We need a shelf on top of the equipment rack for the Ethernet switch, under a rain hood. One per vehicle, 40 a year.

Measure forward from the front face of the tower posts, and sideways from the vehicle's centreline.

- Two 20 mm rack bars run fore and aft at ±135 mm. Their top slots take M4 slot nuts anywhere along them.
- The rack's front posts begin at 320 mm.
- The hood's side sheets stand at ±145 mm.
- The switch is 150 × 200 mm and weighs 1.1 kg. Its centre is at 110 mm. It has four M4 threads in its base, 120 mm fore and aft by 170 mm across.
- Up to four cables drop to the deck on the centreline at 250 mm, through a grommet for a 50 mm hole in 2 mm sheet.

The vehicle climbs stairs, so expect constant shaking.

The switch is light and the bars are straight, so a flat plate is enough. I laser-cut it from 2 mm 5052 sheet, the thickness the grommet fits, and anodise it. There are no folds.

Treated as a strip supported on both bars, 270 mm apart, it sags about 0.3 mm under the switch's 10.8 N. Shaking at three times gravity brings that to 1 mm, which harms nothing.

The plate is 288 mm wide, so 1 mm remains to each hood sheet, and it covers all but the outer 1 mm of both bars. It runs from 14 to 310 mm and stops 10 mm short of the front posts.

Four 4.5 mm holes over the bars, at 40 and 280 mm, take the M4 screws. They sit near the ends so that the plate cannot rattle there. Four more match the switch, which is screwed from below before the shelf goes on. The 50 mm cable hole lies clear ahead of the switch. Corners are rounded to 4 mm.

The part in CadQuery (millimetres):

```python
"""Rack shelf. x runs forward, and the front face of the tower posts is at x = 120; y = 0 is the vehicle's centreline."""

import cadquery as cq

BAR, SLIM_BAR, BAR_Y = 30, 20, 135  # slot profiles 30 x 30 slot 8 and 20 x 20 slot 6
SHELF_T = 2
TOWER_X = 105
RACK_X = 450
RACK_SCREWS_X = (160, 400)
SWITCH_AT, SWITCH_SCREWS = (230, 0), (120, 170)  # a bought box: middle of its base, the pitch of its four screws
CLEAR = {3: 3.4, 4: 4.5, 5: 5.5, 6: 6.6, 8: 9.0, 10: 11.0}


def corners(pitch, about=(0, 0)):
    return [(about[0] + i * pitch[0] / 2, about[1] + j * pitch[1] / 2) for i in (-1, 1) for j in (-1, 1)]


RACK_SCREWS = [(x, y) for x in RACK_SCREWS_X for y in (-BAR_Y, BAR_Y)]
RACK_WAY = (370, 0)
WAY_D = 50
span = (TOWER_X + BAR / 2 + 14, RACK_X - SLIM_BAR)
width = 2 * BAR_Y + SLIM_BAR - 2
t = SHELF_T
holes = [(RACK_SCREWS, CLEAR[4]), (corners(SWITCH_SCREWS, SWITCH_AT), CLEAR[4]), ([RACK_WAY], WAY_D)]

plate = (
    cq.Workplane("XY")
    .box(span[1] - span[0], width, t, centered=(True, True, False))
    .edges("|Z")
    .fillet(4)
    .translate((sum(span) / 2, 0, 0))
)
for places, d in holes:
    plate = plate.cut(cq.Workplane("XY").pushPoints(places).circle(d / 2).extrude(t))

result = plate
```
